Needed: 600 a year of the centre block for a universal joint, twelve to a motion platform.

The block holds two pins whose axes cross at right angles in its centre, which is the datum. One pin has a middle 13.53 mm in diameter and 26 mm long, with a 10.2 mm cross hole. The other is a plain 10 mm pin, 45 mm long, which passes through that hole. Neither may work loose.

Each pin's ends turn in a fork whose ears stand 28 mm apart. Between block and ear sits a bronze washer, 14 mm bore, 18 mm outside and 1.5 mm thick, which must stay centred on its pin. Round each washer an O-ring, 18 mm bore and 1.3 mm cord, is squeezed between block and ear and keeps the grease in. Total end play along each axis is to be 0.1 mm.

The joint passes up to 7,160 N, in both directions. It is greased once, for life, and used indoors.

End play fixes the block's width. Each of the four pin faces has a recess 18.1 mm wide and 0.5 mm deep that centres a washer. A 25.9 mm cube then measures 25.9 − 1 + 3 = 27.9 mm over its washers, 0.1 mm less than the fork's gap. Between each face of the block and its ear that leaves (28 − 25.9) / 2 = 1.05 mm, which squeezes the O-ring's cord by 19%. The recess floors are held to ±0.025 mm, as any error there becomes lost motion.

Both pins are pressed in. The large bore is reamed to 13.5 mm and the small one to 9.98 mm. The plain pin goes in last, through the other's hole, and so locks it. It bears on about 10.4 mm of block, which gives 7,160 / (10 × 10.4) ≈ 69 MPa, easy for 42CrMo4.

The core is milled from square bar, then tumbled and nickel plated with the fits masked. Cones of 0.5 mm at the bores lead the pins in.

The model, in CadQuery:

```python
"""Cross core. The cross pin lies along x, the long pin along y."""

import cadquery as cq

LEAD_IN = 0.5  # cones at the mouths of the bores
CORE, CORE_EDGE = 25.9, 1  # the cross core, a cube
PIN_D = 10
CROSS_D = 13.5
PRESS = 0.02
THRUST_SEAT = (18.1, 0.5)

core = cq.Workplane("XY").box(CORE, CORE, CORE).edges("|X").chamfer(CORE_EDGE)

floor = CORE / 2 - THRUST_SEAT[1]
for plane, bore in (("XY", CROSS_D), ("YX", PIN_D - PRESS)):
    # half section from the middle out: bore, lead-in, thrust seat
    half = [
        (floor - LEAD_IN, bore / 2),
        (floor, bore / 2 + LEAD_IN),
        (floor, THRUST_SEAT[0] / 2),
        (CORE / 2, THRUST_SEAT[0] / 2),
        (CORE / 2, 0),
    ]
    section = [(-x, r) for x, r in reversed(half)] + half
    core = core.cut(
        cq.Workplane(plane).polyline(section).close().revolve(360, (0, 0), (1, 0))
    )

result = core
```
